- One on each side reinforces the end of a tapered box arm, where the hammer is hinged.
- Datum is the hinge axis, with the arm running upward.
- A boss of 100 mm diameter sits there, and a second of 90 mm sits 265 mm above.
- The box is tangent to the first boss. At 400 mm up its edges lie 107 mm to one side and 54 mm to the other.
- Its 8 mm webs have their outer faces 67 mm from the middle plane. Flanges 10 mm thick close the edges, and over these 400 mm they end flush with the webs.
- Moving links pass 90 mm from the middle plane.
- 10 kN sideways at the tool's tip, 1.95 m away, must pass through this joint.
- Needed: 120 a year.

The side force makes 19.5 kN m at the hinge, which pulls one wall of the box and pushes the other. The 8 mm webs alone, about 100 mm wide here and 126 mm apart, would bear 19.5 / (0.126 × 0.0008) = 190 MPa beside a weld. With 10 mm added on each side it is about 80 MPa. The plate ends 77 mm from the middle, so the links keep 13 mm.

It wraps the lower boss with a 68 mm radius and stands 8 mm past the flanges, which gives a ledge for the fillet weld. Both bosses pass through it, with 0.4 mm of play for assembly.

The upper end is a fishtail with a hollow of 45 mm radius. The added stiffness then fades out over a length and does not stop at one cross weld. The outline is laser-cut in S355.

The part in OpenSCAD (millimetres):

```openscad
// Nose plate. The origin is the upper pivot of the arm (the dipper); the hinge axis, the brief's datum, lies 1460 mm below it, at y = -1460.

$fn = 180;
eps = 0.1;

DIPPER_L = 1460;
CRANK_PIVOT = [0, -1195];
NOSE_BOSS_D = 100;
LINK_BOSS_D = 90;
DIPPER_SHOULDER = [65, 55];
DIPPER_HEEL = [-295, 270];
// they wrap the nose boss: 82 MPa with 10 kN sideways at the tool
NOSE_PLATE_R = 68;
NOSE_PLATE_L = 400;
NOSE_PLATE_T = 10;
NOSE_FISHTAIL = [-22, -1060, 45];

nose = [0, -DIPPER_L];

function polar(r, angle, centre = [0, 0]) =
    [centre[0] + r * cos(angle), centre[1] + r * sin(angle)];

function heading(a, b) = atan2(b[1] - a[1], b[0] - a[0]);

function dist(a, b) = norm([b[0] - a[0], b[1] - a[1]]);

function radius_of(point) = len(point) > 2 ? point[2] : 0;

function positive(angle) = (angle % 360 + 360) % 360;

// The direction of the line that touches circles a and b.
function way(a, b) =
    heading(a, b) - asin((radius_of(b) - radius_of(a)) / dist(a, b));

// The outline drawn anticlockwise round circles [x, y, r]; a negative r is hollow.
function belt(circles) = [
    let (n = len(circles))
    for (i = [0 : n - 1])
        let (
            c = circles[i],
            r = radius_of(c),
            came = way(circles[(i + n - 1) % n], c),
            goes = way(c, circles[(i + 1) % n]),
            turn = r >= 0 ? positive(goes - came) : -positive(came - goes),
            steps = r == 0 ? 0 : max(1, ceil($fn * abs(turn) / 360))
        )
        for (k = [0 : steps])
            polar(r, came - 90 + turn * k / max(1, steps), c)
];

// Through holes along Z.
module drill(points, d) {
    for (p = points)
        translate([p[0], p[1], -eps])
            cylinder(d = d, h = NOSE_PLATE_T + 2 * eps);
}

// Where a line from a point touches the dipper's nose boss.
function nose_tangent(point, side) =
    polar(NOSE_BOSS_D / 2,
          heading(nose, point) - side * acos(NOSE_BOSS_D / 2 / dist(nose, point)),
          nose);

// The plate's two corners at the end of one dipper edge, outside and inside it.
function corners(start, toward, side) =
    let (
        along = heading(start, toward),
        end = polar(NOSE_PLATE_L, along, start)
    )
    [for (out = [NOSE_PLATE_R - NOSE_BOSS_D / 2, -10]) polar(out, along + 90 * side, end)];

inner = corners(nose_tangent(DIPPER_SHOULDER, 1), DIPPER_SHOULDER, -1);
outer = corners(nose_tangent(DIPPER_HEEL, -1), DIPPER_HEEL, 1);

difference() {
    linear_extrude(NOSE_PLATE_T)
        polygon(belt([
            [nose[0], nose[1], NOSE_PLATE_R],
            inner[0],
            inner[1],
            [NOSE_FISHTAIL[0], NOSE_FISHTAIL[1], -NOSE_FISHTAIL[2]],
            outer[1],
            outer[0]
        ]));
    drill([nose], NOSE_BOSS_D + 0.4);
    drill([CRANK_PIVOT], LINK_BOSS_D + 0.4);
}
```
